Core of a hobby servo, 50,000 a year. Heights are from the servo's underside, x from mid-length; shafts at y = 0. Seams at 3.6 and 24.6 mm. It must pass a 42 × 20.5 opening and carry:

- Motor 16 × 17, face at 21.1, x −10.25: boss 5 × 1.4, M1.6 threads at y ±5.5, 1.4 peg hole at x −15.75, 4.4 pinion up to 25.8
- Potentiometer, face at 21.1, x 10.35: pilot 4.5 × 0.6, 1.2 peg at x 6.75, ear screws at y ±6.7, 3.0 shaft
- Bearing 5 × 9 × 3, base 25.7, x 10.35, 105 N sideways
- Bush 3.6 × 1.7, top 23.9, x −0.65; around it a 15.9 wheel, 24.0 to 25.2
- 2.0 pin above the motor; its gear rests at 29.9, with a 7.8 skirt bore from 25.7
- Board 14.6 wide, top face 4.1
- Grommet neck 5.6 wide, 2.7 high and squeezed to 2.4, centre 2.7, +x end
- 2.0 screws at ±17.8, ±7.5
- Bottom cover: lip 38.0 × 17.3 outside, 0.8 thick, up to 4.6
- Top case: rebate 39.0 × 18.3, up to 25.6

Every shaft starts from this part, so one moulding should hold all the seats. I choose glass-filled nylon, with every hole and wall drawn along the shafts, and 0.5° of draft on the long ones.

A 1.5 mm deck at 21.1 takes motor and potentiometer from below and the gears from above. Over the motor stands a 7.2 mm tower, hollow for the pinion, with the second pin's seat 1.7 mm deep in its top. Its side is cut away 0.4 mm clear of the first wheel, so that pinion and wheel can mesh. The skirt of the gear above clears it by 0.3 mm.

The bearing sits on a 4.98 mm post with six crush ribs. The post is hollow for the potentiometer's shaft; 105 N acting 4.6 mm above the deck bends its foot to about 30 MPa. Its shoulder has a flat that keeps it 0.5 mm from the first wheel.

Ribs and a partition surround the motor, and two more ribs press on the board. A 1 mm lip locates the part above.

The part in CadQuery (millimetres):

```python
"""Middle case."""

from math import radians, tan
import cadquery as cq

LENGTH = 40.7
WIDTH = 20.0
CORNER_R, EDGE_R = 0.8, 0.3
DRAFT = 0.5
LOW_SEAM_Z, HIGH_SEAM_Z = 3.6, 24.6
LUG_Z = 28.6
OUTPUT_X = LENGTH / 2 - 10


class Gear:
    def __init__(self, module, teeth, shift):
        self.module, self.teeth, self.shift = module, teeth, shift


MOTOR_PINION, FIRST_WHEEL = Gear(0.3, 12, 0.35), Gear(0.3, 52, -0.45)
THIRD_PINION, OUTPUT_WHEEL = Gear(0.5, 11, 0.4), Gear(0.5, 33, -0.4)


def tip_r(gear):
    return gear.module * (gear.teeth / 2 + 1 + gear.shift)


def centres(pinion, wheel):
    return pinion.module * (pinion.teeth + wheel.teeth) / 2


CENTRE_X = OUTPUT_X - centres(THIRD_PINION, OUTPUT_WHEEL)
MOTOR_X = CENTRE_X - centres(MOTOR_PINION, FIRST_WHEEL)
PIN_D = 2.0
PIN_SEAT_D = 2.02
PRESS = 0.04
LEAD_IN = 0.15
BUSH_D, BUSH_L, BUSH_PROUD = 3.6, 1.7, 0.1  # the bushes' faces take the gears' ends
CRUSH_R, CRUSH = 0.4, 0.05  # moulded crush ribs: radius, and half the interference across them
FIRST_PINION_Z = 23.9
FIRST_WHEEL_Z = 24.0
SECOND_WHEEL_Z = 25.7
BELL_L = 5.9
SECOND_SEAT_L = 1.7
TOWER_Z = SECOND_WHEEL_Z + BELL_L - SECOND_SEAT_L
LOWER_BEARING = (5, 9, 3)
LOWER_BEARING_Z = 25.7
POST_D, POST_RIBS = LOWER_BEARING[0] - 0.02, 6  # the deck's post grips the lower bearing with crush ribs
MOTOR_D = 16.0
MOTOR_L = 17.0
MOTOR_BOSS_D = 5.0
MOTOR_SCREW_Y = 5.5
POT_PILOT_D = 4.5
POT_PILOT_L = 0.6
POT_EAR_Y = 6.7
PEG_D, PEG_L, MOTOR_PEG_X, POT_PEG_X = 1.2, 0.7, -5.5, -3.6  # a peg each lets motor and potentiometer seat one way only
BOARD_Z, BOARD_T = 3.3, 0.8
DECK_Z, DECK_T = BOARD_Z + BOARD_T + MOTOR_L, 1.5
DECK_TOP_Z = DECK_Z + DECK_T
FIT = 0.05
ROOT_R = 0.3
LIP_H, LIP_T = 1.0, 0.8
ROOM_L, ROOM_W, ROOM_R = 38.1, 17.4, 0.5  # the middle case at its mouth
WELL_L, WELL_W = 37.3, 16.6  # above the deck
SCREW_X = 17.8
SCREW_Y = 7.5
SCREW_HOLE_D = 2.2
POST_R = 2.1
MOTOR_HOLE_D, POT_PILOT_HOLE_D, POT_SHAFT_HOLE_D = 1.8, 1.4, 3.3
SPOT_FACE_D, MOTOR_GRIP = 3.5, 1.3  # under the motor screws' heads
RIB_T, POCKET_Z, MOTOR_PLAY = 1.0, 11.5, 0.15
TOWER_D = 7.2
TOWER_ROOM_Z = 27.0
TOWER_HEAD_D = 3.7
PIN_DEPTH = 1.7
WHEEL_GAP = 0.4
BUSH_BOSS_D, POST_SHOULDER_D, POST_FLAT, POT_BOSS_D = 5.6, 5.8, 2.55, 3.4
POST_Z = LOWER_BEARING_Z + LOWER_BEARING[2] - 0.1
CLAMP_X = 13.3
CLAMP_Y = 6.3
CLAMP_T = 0.9
WIRE_D = 1.2
LEAD_Z = BOARD_Z - WIRE_D / 2
NECK_W = 5.6
NOTCH_H = 2.4
SLOPE = tan(radians(DRAFT))
CORNERS = [(sx * SCREW_X, sy * SCREW_Y) for sx in (-1, 1) for sy in (-1, 1)]


def level(z, x=0):
    return cq.Workplane("XY", origin=(x, 0, z))


def rounded(length, width, radius, x=0, y=0):
    return cq.Sketch().push([(x, y)]).rect(length, width).reset().vertices().fillet(radius).reset()


def case_outline(z):
    """The outer wall at a height; it is widest at LUG_Z, under the mounting lugs of the part above."""
    inset = (LUG_Z - z) * SLOPE
    return rounded(LENGTH - 2 * inset, WIDTH - 2 * inset, max(CORNER_R - inset, EDGE_R))


def room_outline(length, width, post_r, bosses=()):
    """A room with a screw post in each corner, and bosses on its long walls."""
    outline = (
        cq.Sketch()
        .rect(length, width)
        .push([(x + (5 if x > 0 else -5), y + (5 if y > 0 else -5)) for x, y in CORNERS])
        .rect(10 + 2 * post_r, 10 + 2 * post_r, mode="s")
        .reset()
        .vertices("not (<X or >X or <Y or >Y)")
        .fillet(post_r)
        .reset()
    )
    if bosses:
        outline = outline.push(bosses).slot(4, POT_BOSS_D, angle=90, mode="s").reset()
    return outline.vertices("<X or >X or <Y or >Y").fillet(ROOM_R).reset()


def drafted(outline, wide_z, narrow_z, end_r=0):
    """A prism that narrows from one height to another, up or down; end_r rounds its narrow end."""
    prism = level(wide_z).placeSketch(outline).extrude(narrow_z - wide_z, taper=DRAFT)
    if end_r:
        prism = prism.faces(">Z" if narrow_z > wide_z else "<Z").edges().fillet(end_r)
    return prism


def taper_pin(d, narrow_z, wide_z, x=0, y=0):
    """A drafted boss or cored hole, of diameter d at its narrow end."""
    length = abs(wide_z - narrow_z)
    return cq.Solid.makeCone(
        d / 2, d / 2 + length * SLOPE, length, cq.Vector(x, y, narrow_z), cq.Vector(0, 0, wide_z - narrow_z)
    )


def turned(*points):
    """A round piece, from the (radius, height) points of half its section."""
    return cq.Workplane("XZ").polyline(points).close().revolve(360, (0, 0, 0), (0, 1, 0))


def crush_rib(length):
    """A round rib from z = 0, pointed at its top as a lead-in."""
    return turned((0, 0), (CRUSH_R, 0), (CRUSH_R, length - CRUSH_R), (CRUSH_R / 2, length), (0, length)).val()


def make_middle_case():
    lip_z = HIGH_SEAM_Z + LIP_H
    pocket_r = MOTOR_D / 2 + MOTOR_PLAY

    # motor and board room
    room = drafted(room_outline(ROOM_L, ROOM_W, POST_R), LOW_SEAM_Z, DECK_Z, end_r=ROOT_R)
    for length, width, x in (
        (RIB_T + 0.2, WIDTH, MOTOR_X + pocket_r + RIB_T / 2 + 0.1),
        (RIB_T, WIDTH, MOTOR_X),
        (MOTOR_D, RIB_T, MOTOR_X - MOTOR_D / 2),
    ):
        room = room.cut(drafted(rounded(length, width, 0.2, x), DECK_Z, POCKET_Z))  # partition and three ribs round the motor
    room = room.union(taper_pin(2 * pocket_r - 0.02, DECK_Z, POCKET_Z, MOTOR_X))

    # two ribs bear on the board's edges and step over the cover's lip
    rib_l, taper = ROOM_W / 2 + 0.2 - CLAMP_Y, (DECK_Z - BOARD_Z) * SLOPE
    clamp = drafted(
        rounded(CLAMP_T + 2 * taper, rib_l + 2 * taper, 0.3, CLAMP_X, CLAMP_Y + rib_l / 2),
        DECK_Z + 0.1,
        BOARD_Z + BOARD_T,
    ).cut(
        cq.Workplane("XY", origin=(CLAMP_X, ROOM_W / 2 - LIP_T - 0.3, LOW_SEAM_Z))
        .box(2 * CLAMP_T, rib_l, LIP_H + 0.2, centered=(True, False, False))
    )
    clamp = clamp.union(clamp.mirror("XZ"))

    # the tray above the deck
    well = room_outline(WELL_L, WELL_W, POST_R - 0.2, [(OUTPUT_X, side * (POT_EAR_Y + 2)) for side in (-1, 1)])

    # carries the second pin over the motor pinion, open toward the first wheel
    tower = (
        cq.Workplane(obj=taper_pin(TOWER_D - 2 * (TOWER_Z - DECK_TOP_Z) * SLOPE, TOWER_Z, DECK_TOP_Z, MOTOR_X))
        .cut(taper_pin(2 * (tip_r(FIRST_WHEEL) + WHEEL_GAP), DECK_TOP_Z, TOWER_Z, CENTRE_X))
        .union(taper_pin(TOWER_HEAD_D - 0.05, TOWER_Z, TOWER_ROOM_Z, MOTOR_X))
    )

    lip = (
        level(HIGH_SEAM_Z)
        .placeSketch(rounded(WELL_L + 2 * LIP_T, WELL_W + 2 * LIP_T, ROOM_R))
        .extrude(LIP_H)
        .faces(">Z")
        .edges()
        .chamfer(0.2)
    )
    case = (
        drafted(case_outline(HIGH_SEAM_Z), HIGH_SEAM_Z, LOW_SEAM_Z)
        .union(lip)
        .cut(room)
        .cut(drafted(well, lip_z, DECK_TOP_Z, end_r=ROOT_R))
        .union(tower)
        .union(clamp)
    )

    # takes the motor's boss at its mouth, and its pinion above
    case = case.cut(taper_pin(MOTOR_BOSS_D - 0.04, TOWER_ROOM_Z, DECK_Z, MOTOR_X))
    pin_rib = crush_rib(PIN_DEPTH - LEAD_IN)
    case = case.cut(level(TOWER_Z - PIN_DEPTH, MOTOR_X).circle(PIN_SEAT_D / 2).extrude(PIN_DEPTH)).union(
        level(TOWER_Z - PIN_DEPTH, MOTOR_X)
        .polarArray(PIN_D / 2 - CRUSH + CRUSH_R, 60, 360, 3)
        .eachpoint(lambda loc: pin_rib.moved(loc), useLocalCoordinates=True)
    )

    # a locating peg, with a lead-in
    peg = level(DECK_Z, MOTOR_X + MOTOR_PEG_X).circle(PEG_D / 2).extrude(-PEG_L).faces("<Z").edges().chamfer(0.2)
    motor_screws = [(0, -MOTOR_SCREW_Y), (0, MOTOR_SCREW_Y)]
    case = (
        case.union(peg)
        .cut(level(DECK_Z, MOTOR_X).pushPoints(motor_screws).circle(MOTOR_HOLE_D / 2).extrude(DECK_T))
        .cut(
            level(DECK_Z + MOTOR_GRIP, MOTOR_X)
            .pushPoints(motor_screws)
            .circle(SPOT_FACE_D / 2)
            .extrude(DECK_T - MOTOR_GRIP)
        )
    )

    # seat of the centre bush
    case = case.union(
        level(DECK_TOP_Z, CENTRE_X).circle(BUSH_BOSS_D / 2).extrude(FIRST_PINION_Z - BUSH_PROUD - DECK_TOP_Z)
    ).cut(level(FIRST_PINION_Z - BUSH_L, CENTRE_X).circle((BUSH_D - PRESS) / 2).extrude(BUSH_L))

    # shoulder of the lower bearing
    shoulder = (
        cq.Sketch()
        .circle(POST_SHOULDER_D / 2)
        .push([(-POST_FLAT - POST_SHOULDER_D / 2, 0)])
        .rect(POST_SHOULDER_D, POST_SHOULDER_D, mode="s")
        .reset()
    )
    case = case.union(level(DECK_TOP_Z, OUTPUT_X).placeSketch(shoulder).extrude(LOWER_BEARING_Z - DECK_TOP_Z))

    # ribs from the post to the potentiometer's bosses
    case = case.union(
        level(DECK_TOP_Z, OUTPUT_X).rect(RIB_T, 2 * POT_EAR_Y).extrude(FIRST_WHEEL_Z - DECK_TOP_Z + 0.6)
    )

    post_r = POST_D / 2
    post = turned(
        (0, LOWER_BEARING_Z),
        (post_r, LOWER_BEARING_Z),
        (post_r, POST_Z - 0.3),
        (post_r - 0.2, POST_Z),
        (0, POST_Z),
    ).translate((OUTPUT_X, 0, 0))
    post_rib = crush_rib(POST_Z - LOWER_BEARING_Z - 0.3)
    case = case.union(post).union(
        level(LOWER_BEARING_Z, OUTPUT_X)
        .polarArray(LOWER_BEARING[0] / 2 + CRUSH - CRUSH_R, 30, 360, POST_RIBS)
        .eachpoint(lambda loc: post_rib.moved(loc), useLocalCoordinates=True)
    )

    case = (
        case.cut(taper_pin(POT_SHAFT_HOLE_D - 0.1, POST_Z, DECK_Z, OUTPUT_X))
        .cut(level(DECK_Z, OUTPUT_X).circle((POT_PILOT_D + FIT) / 2).extrude(POT_PILOT_L + 0.1))
        .cut(level(DECK_Z, OUTPUT_X + POT_PEG_X).circle(PEG_D / 2 + FIT).extrude(PEG_L + 0.1))
    )
    for y in (-POT_EAR_Y, POT_EAR_Y):
        case = case.cut(taper_pin(POT_PILOT_HOLE_D - 0.05, lip_z, DECK_Z, OUTPUT_X, y))
    for x, y in CORNERS:
        case = case.cut(taper_pin(SCREW_HOLE_D, lip_z, LOW_SEAM_Z, x, y))

    grommet_notch = level(LEAD_Z, LENGTH / 2).box(6, NECK_W, NOTCH_H)
    return case.cut(grommet_notch)


result = make_middle_case()
```
